A delivery robot's body and 15 kg of cargo stand on this part. Datum: robot's axis and the part's underside, front -y, in mm.

- Supports below, M4 threads: (±94.6, -40.4), (±165.4, 30.4), (±50, 140).
- Posts above, M5 from below: (±163, ±75.5), (±163, ±94.5). Door pin, M5: (-141, -166).
- Screwed on from above: sill, M3, (±70, -170); spine, M3, (±45, 177); sensor bracket, M4, (±10, -171).
- Cover below, 2.9 screws: (±40, -205), (±195, -60). Its rim has radius 227.
- Emergency stop: 16 mm switch, axis z 42, seat y 208, M4 guide posts 19 above and below; a foot presses 150 N forward on that axis.
- Let through: sensor beam at the front, 28 wide, from y -195; its plug at (12, -151); air from a fan at (0, 30); cables behind y 192, x ±60.
- 3,000 a year.

Nearly everything here is a hole pattern in one plane, so I use 3 mm S235, laser cut, tapped and powder coated. Pieces screwed on from above find M3 and M4 threads in the sheet; the rest pass through clearance holes. The disc has a radius of 224 mm, 3 mm inside the cover's rim.

The stop switch needs an upright seat at the back. A tab 30 mm wide, bent up from the same sheet, saves a bracket and its screws. A foot bends it at its root: 150 N x 40.5 mm / (30 x 3² / 6) = 135 MPa, against a yield of 235.

The openings follow what passes: 180 x 90 mm for the fan's air, a 124 mm wide bay at the back for cables on both sides of the tab, a 38 mm notch in front for the beam and 18 x 14 mm for the sensor's plug.

CAD program (CadQuery, mm):

```python
"""Cargo floor."""

import math
import cadquery as cq

SIDES = (-1, 1)
FAR = 400  # beyond every cover
CLEAR = {3: 3.4, 4: 4.5, 5: 5.5, 6: 6.6, 8: 9}  # ISO 273 medium


def both(*points):
    """Each point and its mirror image across the middle of the robot."""
    return [(side * p[0], *p[1:]) for p in points for side in SIDES]


def polar(centre, radius, angle):
    return (centre[0] + radius * math.cos(math.radians(angle)), centre[1] + radius * math.sin(math.radians(angle)))


SILL_SCREWS = both((70, -170))
STOP_Z = 382
GUIDES = [(0, STOP_Z + side * 19) for side in SIDES]
PLATE_T = 3
DROP_FEET = both((10, -14))
RISERS = [((-130, -5), -45), ((130, -5), 45), ((0, 140), 0)]
RISER_SCREWS = [polar(at, side * 50, angle) for at, angle in RISERS for side in SIDES]
FLOOR_R, FLOOR_Z = 224, 340
ROOF_SCREWS = both((40, -205), (195, -60))
LOOKOUT_Y = -185
LOOKOUT_SCREWS = [(x, LOOKOUT_Y - y) for x, y in DROP_FEET]
LOOKOUT_WINDOW, LOOKOUT_WAY = (19, -225, -210), (12, -151)  # half width, from y, to y; the way for its lead
UPRIGHT_X = 163
UPRIGHT_Y = 85
PORTS = [(0, side * 9.5) for side in SIDES]
UPRIGHTS = both((UPRIGHT_X, -UPRIGHT_Y), (UPRIGHT_X, UPRIGHT_Y))
UPRIGHT_SCREWS = [(x + u, y + v) for x, y in UPRIGHTS for u, v in PORTS]
SPINE_Y = 190
SPINE_FEET = both((45, 177))
STOP_TAB_Y = 205
HINGE = (-141, -166)


def oblong(u0, u1, v0, v1, radius):
    """A cutter through the plate, with rounded corners."""
    return (
        cq.Workplane("XY")
        .box(u1 - u0, v1 - v0, PLATE_T, centered=False)
        .edges("|Z")
        .fillet(radius)
        .translate((u0, v0, 0))
    )


floor = (
    cq.Workplane("XY")
    .circle(FLOOR_R)
    .extrude(PLATE_T)
    # ways for the trunk and the cooling air
    .cut(oblong(-62, 62, SPINE_Y + 2, FAR, 3))
    .cut(oblong(-90, 90, 20, 110, 20))
    .cut(oblong(-LOOKOUT_WINDOW[0], LOOKOUT_WINDOW[0], -FAR, LOOKOUT_Y - 6, 4))
    .cut(oblong(-9, 9, -7, 7, 5).translate((*LOOKOUT_WAY, 0)))
)
for points, d in [
    (LOOKOUT_SCREWS, 4),
    (UPRIGHT_SCREWS + [HINGE], CLEAR[5]),
    (RISER_SCREWS, CLEAR[4]),
    (SILL_SCREWS + SPINE_FEET, 3),
    (ROOF_SCREWS, CLEAR[3]),
]:
    floor = floor.cut(cq.Workplane("XY").pushPoints(points).circle(d / 2).extrude(PLATE_T))

# the tab for the stop switch, folded with an inside radius of one thickness
TAB_TOP = STOP_Z - FLOOR_Z + 26
tab = (
    cq.Workplane("YZ")
    .moveTo(SPINE_Y, 0)
    .lineTo(STOP_TAB_Y - PLATE_T, 0)
    .tangentArcPoint((STOP_TAB_Y + PLATE_T, 2 * PLATE_T), relative=False)
    .lineTo(STOP_TAB_Y + PLATE_T, TAB_TOP)
    .lineTo(STOP_TAB_Y, TAB_TOP)
    .lineTo(STOP_TAB_Y, 2 * PLATE_T)
    .tangentArcPoint((STOP_TAB_Y - PLATE_T, PLATE_T), relative=False)
    .lineTo(SPINE_Y, PLATE_T)
    .close()
    .extrude(15, both=True)
)
tab_holes = (
    cq.Workplane("XZ", origin=(0, STOP_TAB_Y, 0))
    .pushPoints([(0, STOP_Z - FLOOR_Z)])
    .circle(16.2 / 2)  # IEC 60947-5-1 panel hole
    .pushPoints([(x, z - FLOOR_Z) for x, z in GUIDES])
    .circle(CLEAR[4] / 2)
    .extrude(-PLATE_T)
)

result = floor.union(tab).cut(tab_holes)
```
